- Covers the root of a prosthetic hand's palm and keeps a loose sheave axle from sliding out. It must come off to change the sheave.
- Datum: the palm's flat top is z = 0; x runs from the wrist flange toward the fingers, y from the hand's middle toward the thumb.
- Axle: 4 mm across, its end 0.2 mm below the top, at x = 11, y = −4.
- A lug 7 mm thick, centred on y = −1.5, stands on the palm from x = 0 to 10. Above z = 4 its toe reaches on to x = 15 and should rest on this piece, with 300 N at most.
- The palm is solid for 8 mm below x = 13.5, y = 4.4.
- Free room: x = 0 to 25, y = −33 to 33.
- Every gram on the hand counts.
- 30 a year.

The lug's toe sets the thickness at 4 mm. A notch 7.2 mm wide lets the lug's foot through and ends at x = 10.1, so the plate still covers most of the axle.

I print it in PETG on its top face. That gives the visible side a smooth finish and leaves the pockets open upward, without support.

Two pockets, each 18.3 by 16 mm and 3 mm deep, leave a 1 mm skin and save about 2 g. They stop 7.5 mm either side of the middle, so the plate is solid under toe and screw and over the axle. The toe bears on about 34 mm², which makes 9 MPa at 300 N.

One 2.2 mm tapping screw at x = 13.5, y = 4.4 is enough, because the toe holds the plate down as well. Its head lies in a counterbore 1.8 mm deep, flush with the top. The plate is 51 mm wide.

CAD program (OpenSCAD, mm):

```openscad
// Wrist plate.

$fn = 96;

GAP = 0.2;  // the notch is wider than the lug by this
SMALL_CLEAR = 2.5;
SMALL_SINK = [4.5, 1.8];
PLATE_X = [2.5, 24];
PLATE_W = 51;
PLATE_T = 4;
PLATE_SCREW = [13.5, 4.4];
PLATE_POCKET = [18.3, 16, 3];  // one under each end: long, wide, deep
LUG_Y = -1.5;
LUG_T = 7;
LUG_FOOT = 10;

eps = 0.01;
mid_x = (PLATE_X[0] + PLATE_X[1]) / 2;

module rounded_rect(x, y, r) {
    offset(r = r)
        square([x - 2 * r, y - 2 * r], center = true);
}

module plan() {
    difference() {
        translate([mid_x, 0])
            rounded_rect(PLATE_X[1] - PLATE_X[0], PLATE_W, 1);
        translate([0, LUG_Y])
            square([2 * (LUG_FOOT + 0.1), LUG_T + GAP], center = true);
    }
}

module screw_hole() {
    translate([0, 0, -eps])
        cylinder(d = SMALL_CLEAR, h = PLATE_T + 2 * eps);
    translate([0, 0, PLATE_T - SMALL_SINK[1]])
        cylinder(d = SMALL_SINK[0], h = SMALL_SINK[1] + eps);
}

module plate() {
    difference() {
        linear_extrude(PLATE_T)
            plan();
        translate(PLATE_SCREW)
            screw_hole();
        for (side = [-1, 1])
            translate([mid_x, side * ((PLATE_W - PLATE_POCKET[1]) / 2 - 2), -eps])
                linear_extrude(PLATE_POCKET[2] + eps)
                    rounded_rect(PLATE_POCKET[0], PLATE_POCKET[1], 2);
    }
}

plate();
```
